- Locks a folded desk riser for carrying. Half a turn takes it from free to locked.
- Datum: the lift arm's outer face, measured inwards. The arm's inner face is at 15 mm; its 1.5 mm wall has an 8.2 mm hole.
- A hand disc outside the arm has a 7.95 mm bore from 2.5 mm inside the datum to a shoulder 1.7 mm outside it. Beyond is a socket 1.8 mm deep with a flat 2.6 mm from the axis.
- A wave washer needs 0.7 mm against the arm's inner face.
- A notched plate lies from 16 to 20 mm, on the upper rail. Its rim has a radius of 31.5 mm about the arm's pivot, 40 mm from the bolt's axis. The notch has a 12.5 mm radius about that axis, and its corners are rounded to 2 mm.
- Load when locked: 60 N·m about the pivot.
- 20,000 a year.

The bolt must clear the plate's rim in one position and fill the notch in the other, so its head is a cam: a 24 mm round, 3.5 mm thick, with a flat 8 mm from the axis. The flat passes the rim with 0.5 mm to spare. Half a turn later the round side reaches 3.5 mm inside the rim.

The cam meets the notch's rounded corner, and the force there passes 22.5 mm from the pivot: 60 N·m / 22.5 mm = 2.7 kN. Because the round side is concentric with the shank, this force cannot turn it open. The 8 mm shank bends to about 180 MPa in the arm's wall.

A flat on the last 1.5 mm keys the disc. The shoulder behind it seats in the socket and so sets the washer's 0.7 mm. Cold heading in C10C forms cam and shank in one piece; zinc protects it.

The model, in OpenSCAD:

```openscad
// Catch bolt. Its cam's flat clears the index plate; half a turn on, the round side lies in the notch.
// z = 0 is the cam's face towards the arm, 15.7 mm inside the arm's outer face; z points outwards.

$fn = 96;
eps = 0.01;

TUBE_W = 15;
DIAL_FLOOR = 1.5;
DISC_T = 4;
DISC_WALL = 2;
CAM_D = 24;
CAM_T = 3.5;
CAM_FLAT = 8;
CATCH_D = 8;
WAVE = 0.7;  // the wave washer's room
KEY_FLAT = 2.5;
KEY_L = 1.5;
KEY_AIR = 0.3;
CATCH_L = TUBE_W + WAVE + DIAL_FLOOR + DISC_T - DISC_WALL - KEY_AIR;

// From its end. A flat there keys the cam to the disc, and its shoulder seats in the disc and sets the wave washer's room.
module catch_shank(d, flat, key) {
    difference() {
        translate([0, 0, -CATCH_L - eps])  // rooted in the cam
            cylinder(d = d, h = CATCH_L + eps);
        translate([-flat - d, -d / 2, -key])
            cube([d, d, key + eps]);
    }
}

module cam() {
    difference() {
        translate([0, 0, -CAM_T])
            cylinder(d = CAM_D, h = CAM_T);
        translate([-CAM_FLAT - CAM_D, -CAM_D / 2, -CAM_T - eps])
            cube([CAM_D, CAM_D, CAM_T + 2 * eps]);
    }
}

module bolt() {
    union() {
        cam();
        translate([0, 0, CATCH_L])
            catch_shank(CATCH_D, KEY_FLAT, KEY_L);  // the knurl that grips the disc's bore is left undrawn
    }
}

bolt();
```
